- Carries a tube of cassettes and lets the lowest one out sideways, to the left or the right.
- Datum: front edge of the cassettes' floor, which rises backward at 23°; y back, z up.
- Cassettes: 28.9 mm wide, 6.2 mm high, up to 80 mm long.
- Tube: 32.4 × 75 mm outside, wall 1.2 mm, lower end at z 66. Its right side is open from y 6 to 30 for pulling out packing tape.
- Seat: parallel to the floor, 2.5 mm below it, 36 mm wide, between two posts. The front one's inner face leans from y -2.3 at the seat to y -2.7 at its top, the rear one's is upright at y 75.3; the rear post ends at y 86. Both tops are at z 65.
- The next seat begins at y 90.
- Plates on both sides of the seat, 36 mm apart, reach 27 mm above the cassettes' floor, measured square to it.
- It lifts off upward by hand, but a pull at the tube's top, z 550, must not lever it out.
- 2,400 a year.

Sloping floor, tube socket and exits in one piece, 2,400 times a year: that is a moulding, in black ABS with walls of about 2.2 mm and 0.55° of draft.

The tube is bonded 27 mm deep into a collar. Below it the room starts 0.35 mm wider on each side than the tube's bore, so sinking cassettes meet no edge. The exits on both sides are 7 mm high: one 6.2 mm cassette passes, and the next is held by the wall above. They run along the whole bore, for cassettes with open lids. At 23° an 80 mm cassette needs 80 × cos 23° = 73.6 mm, and 0.3 mm more for its 0.8 mm high tip. With the brief's 75 mm tube the room would be 72.3 mm long at the floor, 1.6 mm too short. So the foot is drawn for a tube 3 mm longer at the rear: the room is 75.3 mm long at the floor and the tube's bore 75.6 mm, which leaves the cassette 1.4 mm of play. The tube's designer is asked for 78 mm outside, and for 3 mm more on the insert for closed cassettes. The seat's designer is asked to move the rear post's inner face to y 78.3, which leaves the post 7.7 mm thick. The relief in the corner before that post must get shallower too: at 10.5 mm below the cassettes' floor it would leave only 0.8 mm to the bolt hole behind it; at 7 mm, with corners of 3 mm radius, it leaves 2.3 mm. A slot continues the tube's opening for the tape.

A ribbed shelf reaches over the rear post, and its tongue hangs 10 mm down behind it. A pull at the top then works against the post, while a straight lift frees the foot. Against a sideways pull, the plates beside the seat hold it. The tongue ends at y 88.6, clear of the next seat.

The part in CadQuery (millimetres):

```python
"""Magazine foot."""

import math
import cadquery as cq

CASSETTE_H = 6.2
DRAFT = 1
FEED_ANGLE = 23
TUBE_W = 32.4
TUBE_L = 78  # 3 more than the brief's tube: an 80 mm cassette takes 73.9 at the feed angle
TUBE_WALL = 1.2
COLLAR_Z, FOOT_TOP, FOOT_WALL, FOOT_FLOOR, FOOT_BEAD = 66, 93, 2.2, 2.5, 1.5
TAPE_SLOT = (6, 30)
POST_REAR, HOOK_W, HOOK_T, HOOK_DROP, HOOK_PLAY = 86, 30, 2.4, 10, 0.2  # the foot hooks over its receptacle's rear post


def tan(angle):
    return math.tan(math.radians(angle))


def cos(angle):
    return math.cos(math.radians(angle))


def side_prism(x, points, amount, both=False):
    """A (y, z) polygon drawn along x."""
    return cq.Workplane("YZ", origin=(x, 0, 0)).polyline(points).close().extrude(amount, both=both)


BORE_L = TUBE_L - 2 * TUBE_WALL


def above_floor(w):
    """The room above a plane parallel to the cassettes, w above the floor."""
    z = lambda y: y * tan(FEED_ANGLE) + w / cos(FEED_ANGLE)
    return side_prism(0, [(-20, z(-20)), (100, z(100)), (100, 100), (-20, 100)], 30, both=True)


def bore_prism(grow, radius, amount, taper):
    """The bore's outline, grown, drawn from the collar's height; a positive taper narrows it."""
    width, length = TUBE_W - 2 * TUBE_WALL + 2 * grow, BORE_L + 2 * grow
    sketch = cq.Sketch().rect(width, length).vertices().fillet(radius)
    return (
        cq.Workplane("XY", origin=(0, BORE_L / 2, COLLAR_Z))
        .placeSketch(sketch)
        .extrude(amount, taper=taper)
    )


def hook_prism(x, width, y0, y1, z, amount):
    return (
        cq.Workplane("XY", origin=(x, (y0 + y1) / 2, z))
        .rect(width, y1 - y0)
        .extrude(amount, taper=DRAFT)
    )


def foot_hook():
    """A ribbed shelf over the receptacle's rear post, and a tongue behind it, with a lead-in."""
    root, y, top, low = BORE_L + TUBE_WALL + 1, POST_REAR + HOOK_PLAY, COLLAR_Z + HOOK_T, COLLAR_Z - HOOK_DROP
    shelf = hook_prism(0, HOOK_W, root, y + HOOK_T, COLLAR_Z, HOOK_T)
    lead_in = side_prism(0, [(y - 0.5, low - 1), (y + 1.7, low - 1), (y - 0.5, low + 3.4)], HOOK_W, both=True)
    tongue = hook_prism(0, HOOK_W, y, y + HOOK_T, COLLAR_Z, -HOOK_DROP).cut(lead_in)
    hook = shelf.union(tongue)

    slope = y + HOOK_T - 0.2 + top  # y + z along the ribs' sloping edge
    above = side_prism(
        0,
        [(root - 5, slope - root + 5), (y + 10, slope - y - 10), (y + 10, slope - root + 5)],
        HOOK_W,
        both=True,
    )
    for x in (-10, 0, 10):
        hook = hook.union(hook_prism(x, 1.6, root, y + HOOK_T, top - 0.1, 12).cut(above))
    return hook


half, (y0, y1) = TUBE_W / 2, TAPE_SLOT

foot = bore_prism(0.35 + FOOT_WALL, 1.5, -80, 0.55).intersect(above_floor(-FOOT_FLOOR))
foot = foot.union(bore_prism(TUBE_WALL + FOOT_WALL + 0.1, 2, FOOT_TOP - COLLAR_Z, 0.55))
foot = foot.union(bore_prism(TUBE_WALL + FOOT_WALL + FOOT_BEAD, 2.5, FOOT_BEAD, DRAFT))  # bead round the collar
foot = foot.union(foot_hook())

foot_room = bore_prism(0.35, 1.1, -80, 0.55).intersect(above_floor(0))
foot = foot.cut(bore_prism(TUBE_WALL + 0.05, 1.8, 30, -0.55)).cut(foot_room)

# slot for the tape, and exit slots on both sides, along the whole bore
ceiling = lambda y: y * tan(FEED_ANGLE) + (CASSETTE_H + 0.8) / cos(FEED_ANGLE)
slot = [(-0.1, -10), (BORE_L + 0.6, -10), (BORE_L + 0.1, ceiling(BORE_L + 0.1)), (0.1, ceiling(0.1))]
foot = foot.cut(side_prism(half - 1.6, slot, 5)).cut(side_prism(1.6 - half, slot, -5))
tape_slot = [(y0 - 0.7, 0), (y1 + 0.7, 0), (y1, COLLAR_Z), (y1 + 0.35, 100), (y0 - 0.35, 100), (y0, COLLAR_Z)]
foot = foot.cut(side_prism(half - 1.6, tape_slot, 6))

result = foot
```
